- Sits inside a track roller and carries its two ball bearings on a fixed axle bolt.
- Datum: the roller's middle.
- Bearings: 6004 (20 x 42 x 12), outer faces at 48 mm each side. Their inner rings are about 27 mm across at the shoulder on some makes but only about 24.6 mm on others, with rubber seals outside that.
- Axle: M16 bolt, tightened to 25 kN. Spacers of 25 mm outside diameter press on the outer faces of the inner rings.
- The roller's bore between the bearings is 36 mm and turns round this part.
- The bearings must not be preloaded against each other through the roller.
- Damp and salt may creep in along the bolt.
- Needed: 3,000 a year.

All the bolt's clamping force has to pass through the inner rings and this sleeve, and none through the balls. So the sleeve has a 72 mm shoulder that alone sets the distance between the bearings.

The shoulder is 24.5 mm in diameter, so that it ends inside the inner ring on either kind of make. A 26 mm shoulder is inside a 27 mm ring, but where the ring ends at 24.6 mm it reaches 0.7 mm over the seals, which turn with the roller and can rub on it.

The rings' bore corners are rounded by at least 0.6 mm, so the contact starts at about 21.2 mm. Up to 24.5 mm that is 118 mm², and 25 kN gives 211 MPa. Drawn free-cutting bar yields at over 300 MPa and bears it.

Each 20 mm seat stops 0.3 mm short of the bearing's outer face. If it stood proud, the spacers would clamp the sleeve and leave the ring loose. The bore is 16.5 mm for the M16 bolt.

It is a plain round part with two accurate seats, so it is turned from free-cutting bar and zinc plated. Chamfers at the ends lead the bearings on.

The model, in FreeCAD:

```python
"""Roller sleeve."""

import FreeCAD as App
import Part
from FreeCAD import Vector

CLEAR = {4: 4.5, 5: 5.5, 6: 6.6, 8: 9, 10: 11, 12: 13, 16: 16.5}  # bolt holes
BEARING_W = 12
SLEEVE_D = 24.5  # inside the bearings' inner rings, which end at 24.6 on some makes: clear of the seals
ROLLER_L = 104
ROLLER_DISH = 4
AXLE = 16
ROLLER_SPAN = ROLLER_L - 2 * ROLLER_DISH


def centred_cylinder(radius, length):
    return Part.makeCylinder(radius, length, Vector(0, 0, -length / 2))


def wheel_sleeve(span):
    """The sleeve inside a wheel: two 20 mm bearing seats and the shoulder between them."""
    z = span / 2 - 0.3
    seats = centred_cylinder(10, 2 * z)
    seats = seats.makeChamfer(0.5, [e for e in seats.Edges if isinstance(e.Curve, Part.Circle)])
    shoulder = centred_cylinder(SLEEVE_D / 2, span - 2 * BEARING_W)
    bore = centred_cylinder(CLEAR[AXLE] / 2, span + 2)
    return seats.fuse(shoulder).removeSplitter().cut(bore)


def make_roller_sleeve():
    return wheel_sleeve(ROLLER_SPAN)


result = make_roller_sleeve()
Part.show(result)
```
